- Lifts a vertical take-off aircraft in hover. Two of these sit on one motor shaft, the upper a quarter turn from the lower, with a spacer between.
- Turns anticlockwise seen from above, at up to 2,900 rpm.
- Each must lift about 1.9 kN on 220 N m.
- Datum: the shaft axis. Pilot 24.94 across; flat metal seats 100 across above and below; four M12 screws on a 68 circle, at 45° to the blades, clamp the stack.
- The clamped thickness is 28.
- The nearest structure is 1,080 from the axis.
- It must be possible to balance each one off the aircraft.
- Outdoors, in rain. 72 a year.

I make it in one piece from laminated maple, with the grain running from tip to tip, so no joint carries the blades' pull. It is routed, painted, then taped along its leading edges.

The radius is 775 mm. At 2,900 rpm the tips move at 304 rad/s × 0.775 m = 235 m/s, well under the speed of sound; filling the free room would push them past 300 m/s.

Paint alone won't keep the leading edges whole in rain: drops met at up to 235 m/s strip it, and then the wood. So I fold polyurethane erosion tape, about 0.35 mm thick and 50 mm wide, round each edge over the paint, from 300 mm radius to the tip. It goes on before balancing; when worn, it is renewed on both blades and the propeller is balanced again.

Pitch falls from 28° near the root to 14° at the tip, because the outer blade moves faster. Seen from above, the blade is widest, 130 mm, at 205 mm radius and narrows to 42 mm; along its slope the widest section measures 147 mm.

Each blade lifts about 0.95 kN. At the edge of the hub, where the section is about 90 × 28 mm, that bends it to about 46 MPa, and spinning adds about 9 MPa of pull, against roughly 100 MPa for maple.

The hub is faced to 28 mm over a 102 mm circle, so the metal seats sit flat. Two 5.5 mm holes hold the propeller while its tips are parted from the blank, and again for balancing.

CAD program (CadQuery, mm):

```python
"""Anticlockwise propeller."""

import math
import cadquery as cq

LIFT_R = 775


def bay_of(at, v):
    """The number of the last of the rising values at that is not above v."""
    return sum(a <= v for a in at) - 1


def blend(rows):
    """The rows' values at any station, on cubics that never overshoot them."""
    at = [r[0] for r in rows]
    steps = [b - a for a, b in zip(at, at[1:])]
    rates = [[(q - p) / h for p, q in zip(a[1:], b[1:])] for a, b, h in zip(rows, rows[1:], steps)]
    slopes = [None] * len(rows)
    for k in range(1, len(steps)):
        a, b = 2 * steps[k] + steps[k - 1], steps[k] + 2 * steps[k - 1]
        slopes[k] = [(a + b) / (a / p + b / q) if p * q > 0 else 0 for p, q in zip(rates[k - 1], rates[k])]
    for end, beside in ((0, 1), (-1, -2)):
        slopes[end] = [(3 * r - s) / 2 for r, s in zip(rates[end], slopes[beside])]

    def values(v):
        k = min(max(bay_of(at, v), 0), len(steps) - 1)
        t, h = (v - at[k]) / steps[k], steps[k]
        return [
            (1 + 2 * t) * (1 - t) ** 2 * a + t * (1 - t) ** 2 * h * p + t * t * (3 - 2 * t) * b + t * t * (t - 1) * h * q
            for a, b, p, q in zip(rows[k][1:], rows[k + 1][1:], slopes[k], slopes[k + 1])
        ]

    return values


class Lines:
    """A surface that is lofted through close sections of fair(u, v): u runs round a section, breaking at us, and v along the stations."""

    def __init__(self, fair, us, stations, points, sag, crease, longest):
        self.fair, self.us, self.stations, self.points, self.sag, self.crease, self.longest = fair, us, stations, points, sag, crease, longest

    def bays(self, a, b):
        """How many ruled bays keep the loft from a to b within its sag of the fair surface, and its creases within their angle."""
        needed = (b - a) / self.longest
        for u in (self.us[0] + (self.us[-1] - self.us[0]) * (k + 0.5) / 16 for k in range(16)):
            start, here, end = (self.fair(u, v) for v in (a, (a + b) / 2, b))
            out = (self.fair(u + 1e-4, a) - start).cross(end - start).normalized()
            sag = abs((here - start).dot(out))
            needed = max(needed, math.sqrt(sag / self.sag), math.degrees(8 * sag / (end - start).Length) / self.crease)
        return min(needed, (b - a) / 4)

    def divided(self, a, b, steps=8):
        """The sections from a up to b: they stand close where the surface turns."""
        step = (b - a) / steps
        run = [0]
        for k in range(steps):
            run.append(run[-1] + self.bays(a + k * step, a + (k + 1) * step))
        count = max(math.ceil(run[-1] - 0.2), 1)
        shares = [(bay_of(run, share), share) for share in (run[-1] * k / count for k in range(1, count))]
        return [a, *(round(a + step * (k + (share - run[k]) / (run[k + 1] - run[k]))) for k, share in shares)]

    def sections(self):
        return [v for a, b in zip(self.stations, self.stations[1:]) for v in self.divided(a, b)] + self.stations[-1:]

    def wire(self, v):
        shares = [0.4 * k / self.points + 0.3 * (1 - math.cos(math.pi * k / self.points)) for k in range(self.points + 1)]
        rows = [[a + (b - a) * f for f in shares] for a, b in zip(self.us, self.us[1:])]
        return cq.Wire.assembleEdges([cq.Edge.makeSpline([self.fair(u, v) for u in row], parameters=row) for row in rows])

    def solid(self):
        """The whole body."""
        return cq.Solid.makeLoft([self.wire(v) for v in self.sections()], True)


def ring_of(circle, count, start=0):
    """Centres of holes on a bolt circle."""
    return [(circle / 2 * math.cos(a), circle / 2 * math.sin(a)) for a in (math.radians(start + 360 * k / count) for k in range(count))]


FIXTURE_HOLES, FIXTURE_D = ring_of(64, 2), 5.5  # hold the propeller while its tips are parted, and for balancing
# without the erosion tape, 0.35 thick, that is folded round each painted leading edge from radius 300 to the tip
LIFT_BLADE = [
    (0, 53, 53, 16, 16, 0, 0.9, 0.9),
    (30, 47, 47, 16, 16, 0, 0.9, 0.9),
    (85, 42, 44, 16, 16, 8, 0.7, 0.6),
    (205, 52, 78, 19, 10, 28, 0.56, 0.2),
    (385, 48, 76, 14, 6, 24, 0.56, 0.2),
    (600, 35, 58, 8, 3, 18.5, 0.56, 0.24),
    (LIFT_R, 10, 32, 3.4, 1.8, 14, 0.56, 0.36),
]  # a pair lifts 3.8 kN at 2900 rpm and 440 N m
HUB_D = 100
HUB_THICK = 28
PROP_BORE = 25.3
PROP_BOLT_D = 12.5
FLANGE = ring_of(68, 4, 45)  # four M12, so that the upper propeller lies square to the lower one


def blade_lines(rows):
    """Twin blades along x that pull toward z and turn anticlockwise about it. u runs from the -y edge (-2) under the blade to the +y edge (0), and over it (2)."""
    table = []
    for r, nose, rear, back, face, pitch, full, fine in rows:
        side = lambda h: [(nose, 0), (nose, full * h), (full * nose, h), (0, h), (-max(fine, 0.42) * rear, h), (-rear, fine * h), (-rear, 0)]
        lean = math.tan(math.radians(pitch))
        for way in (1, -1) if r else (1,):
            under, over = ([(y * way, z + y * lean) for y, z in side(h)][::way] for h in (-face, back))
            table.append((r * way, *(c for pole in under[:0:-1] + over for c in pole)))
    table.sort()
    values = blend(table)

    def point(u, v):
        k, t = divmod((u + 2) % 4, 1)
        weights = (1 - t) ** 3, 3 * t * (1 - t) ** 2, 3 * t * t * (1 - t), t**3
        poles = values(v)[6 * int(k) :]
        y, z = (sum(w * p for w, p in zip(weights, poles[c::2])) for c in (0, 1))
        return cq.Vector(v, y, z)

    return Lines(point, [k / 4 for k in range(-8, 9)], [r[0] for r in table], 4, 0.4, 8, 150)


def make_lift_propeller():
    seat = cq.Workplane("XY", origin=(0, 0, HUB_THICK / 2)).circle((HUB_D + 2) / 2).extrude(HUB_THICK)
    bores = (
        cq.Workplane("XY", origin=(0, 0, -HUB_THICK))
        .circle(PROP_BORE / 2)
        .pushPoints(FLANGE)
        .circle(PROP_BOLT_D / 2)
        .pushPoints(FIXTURE_HOLES)
        .circle(FIXTURE_D / 2)
        .extrude(2 * HUB_THICK)
    )
    return (
        cq.Workplane(obj=blade_lines(LIFT_BLADE).solid())
        .cut(seat, clean=False)
        .cut(seat.mirror("XY"), clean=False)
        .cut(bores, clean=False)
    )


result = make_lift_propeller()
```
